Rudder and elevator of our indoor airplane never come out of assembly exactly straight. Staff must be able to correct each by at least 2 degrees either way with small pliers. The piece that joins pushrod to horn should allow that.

From the centre of the hole in the horn, measured forward: the horn is 1.1 mm thick, and its hole is 0.45 mm with a countersink on both sides and a 0.5 mm land. The hole sits 12.6 mm from the hinge. The pushrod is 0.8 mm carbon. A heat-shrink sleeve, from 8 to 18 mm, ties your piece to it.

A stalled servo gives 0.9 N either way, and flying loads reach 0.35 N. The setting must survive both. The horn swings 21 degrees each way. Both controls use the same piece: 10,000 a year.

Two degrees on a 12.6 mm arm is 0.44 mm of length. A loop in the wire gives that without a thread: squeeze it and the link shortens, open it and it lengthens.

The loop is 2.6 mm wide and stands 3.2 mm off the shank. It lies from 3.8 to 6.4 mm ahead of the hole, between horn and sleeve, where pliers reach it.

It is also the weak point. Its top lies 4.4 mm from the middle of the horn's hole, where the force acts. At stall that is 0.9 x 4.4 = 4.0 N mm, and in 0.4 mm wire 4.0 / 0.0063 = 630 MPa. Soft wire would yield and lose the setting; spring steel doesn't. At 0.35 N the loop gives by about 0.14 mm, or 0.6 degrees at the surface.

A Z bend with a 2.4 mm step and a 1.8 mm tail holds the wire in the horn without a clip. The shank fills all 10 mm of the sleeve. All bends share one centre-line radius of 0.8 mm, so one tool forms the whole link.

The part in build123d (millimetres):

```python
"""Horn link."""

from build123d import *

LINK_WIRE = 0.4
LINK_BEND = 0.8
LINK_STEP = 2.4
LINK_TAIL = 1.8
LOOP_AT = 3.8
LOOP_W = 2.6
LOOP_H = 3.2
SLEEVE_L = 10
REAR_SLEEVE = 8


def rounded_path(corners, radius):
    """The centre line of a bent wire."""
    with BuildLine() as path:
        FilletPolyline(*corners, radius=radius)
    return path.wire()


def horn_link_corners():
    """A shank out of the sleeve, a loop to trim its length, and a Z bend through the horn."""
    y, top = LINK_STEP / 2, LINK_STEP / 2 + LOOP_H
    return [(-REAR_SLEEVE - SLEEVE_L, y, 0), (-LOOP_AT - LOOP_W, y, 0), (-LOOP_AT - LOOP_W, top, 0), (-LOOP_AT, top, 0), (-LOOP_AT, y, 0), (0, y, 0), (0, -y, 0), (LINK_TAIL, -y, 0)]


path = rounded_path(horn_link_corners(), LINK_BEND)
d = LINK_WIRE

with BuildPart() as wire:
    with BuildSketch(Plane(path @ 0, z_dir=path % 0)):
        Circle(d / 2)
    sweep(path=path)

result = wire.part
```
